Around the centring springs of a steering servo's overload release goes a flexible collar that also helps to centre the arm. Take its lower face and axis as datum. It surrounds a steel spring of 5.24 mm outer radius, and has 4.45 mm of height before it meets the arm. Two lugs 5.2 mm wide, one below and one above 2.5 mm, stand in its gap on the +X side. A ring of 1 mm wire, 6.6 mm in radius with a 58 degree gap toward +X, squeezes it at 0.85 mm height and must not creep round. In each blow one lug turns up to 20 degrees past the other and spreads the collar, which must close again. It is pushed on from above. Dust and damp are normal, and 100,000 are made yearly.

This part bends every time a wheel hits something, so it is injection moulded in acetal, which springs back well and slides on the steel inside it. The gate is at the back, opposite the gap, so that no weld line falls where the collar bends most.

It is 13.4 mm outside and 10.6 mm inside. At 20 degrees of spread, the 1.4 mm wall strains by 0.7 × 2 × 0.349 / (3π × 6) = 0.9%, modest for acetal. The height of 4.3 mm leaves it free under the arm.

The wire lies in a rebate at the foot, 1.35 mm high, with 0.8 mm of wall behind it. The rebate is closed at both ends, so the ring can't creep round into the gap. The gap matches the lugs' 5.2 mm and opens slightly above and below the shelf for draft. Lead-ins of 0.3 mm at the foot of gap and bore guide the collar on.

The part in build123d (millimetres):

```python
"""Saver collar."""

from math import cos, radians, sin, tan
from build123d import *

DRAFT = 0.6
SLOPE = tan(radians(DRAFT))
PLAY = 0.05  # the gap under the collar's lower face
LEAD_IN = 0.3
EDGE_R = 0.2
SAVER_D = 13.4
HUB_Z = 30.6
FLANGE_T = 2.2
COLLAR_TOP_Z = 37.3
LUG_W = 5.2
COLLAR_BORE = 10.6
COLLAR_PLAY = 0.2
COLLAR_Z, COLLAR_H = HUB_Z + FLANGE_T + PLAY, COLLAR_TOP_Z - HUB_Z - FLANGE_T - COLLAR_PLAY
RING_WIRE, RING_R, RING_Z, RING_GAP = 1.0, 6.6, 33.7, 58
UP = (Align.CENTER, Align.CENTER, Align.MIN)


def level(z, down=False):
    """The sketch plane at height z, looking up or down."""
    return Plane((0, 0, z), x_dir=(1, 0, 0), z_dir=(0, 0, -1 if down else 1))


def peg(d, z0, z1, mode=Mode.ADD, x=0, y=0, draft=DRAFT):
    """A round boss or hole, d across at z0, that narrows toward z1 by its draft."""
    high = abs(z1 - z0)
    with Locations(Pos(x, y) * level(z0, z1 < z0).location):
        if draft:
            Cone(d / 2, d / 2 - high * tan(radians(draft)), high, align=UP, mode=mode)
        else:
            Cylinder(d / 2, high, align=UP, mode=mode)


def mouth(d, z, down=False, x=0, y=0, size=LEAD_IN):
    """The lead-in of a hole of d that starts at z and goes up or down."""
    peg(d + 2 * size, z, z + (-1.5 if down else 1.5) * size, Mode.SUBTRACT, x, y, 45)


def polar(r, angle):
    return r * cos(radians(angle)), r * sin(radians(angle))


def sector(r, half, z, down=False):
    """A sector about -X, half degrees to each side."""
    with BuildSketch(level(z, down)) as fan:
        with BuildLine():
            Polyline(polar(r, 180 - half), (0, 0), polar(r, 180 + half))
            CenterArc((0, 0), r, 180 - half, 2 * half)
        make_face()
    return fan.sketch


shelf = RING_Z + RING_WIRE / 2 - COLLAR_Z
with BuildPart() as collar:
    peg(SAVER_D, shelf, COLLAR_H)
    fillet(collar.edges().group_by(Axis.Z)[-1], EDGE_R)
    peg(SAVER_D, shelf, 0)

    # The ring lies in a rebate that is closed at both ends
    with BuildSketch():
        add(sector(SAVER_D, 180 - RING_GAP / 2 + 1, 0))
        Circle(RING_R - RING_WIRE / 2, mode=Mode.SUBTRACT)
    extrude(amount=shelf, mode=Mode.SUBTRACT)
    peg(COLLAR_BORE, 0, COLLAR_H, Mode.SUBTRACT)
    mouth(COLLAR_BORE, 0)

    # The gap that grips both lugs, with a lead-in at its foot
    with BuildSketch(Plane.YZ):
        edge = [(LUG_W / 2 + LEAD_IN, 0), *((LUG_W / 2 + abs(z - shelf) * SLOPE, z) for z in (LEAD_IN, shelf, COLLAR_H))]
        Polygon(*edge, *((-y, z) for y, z in edge[::-1]), align=None)
    extrude(amount=SAVER_D, mode=Mode.SUBTRACT)

result = collar.part
```
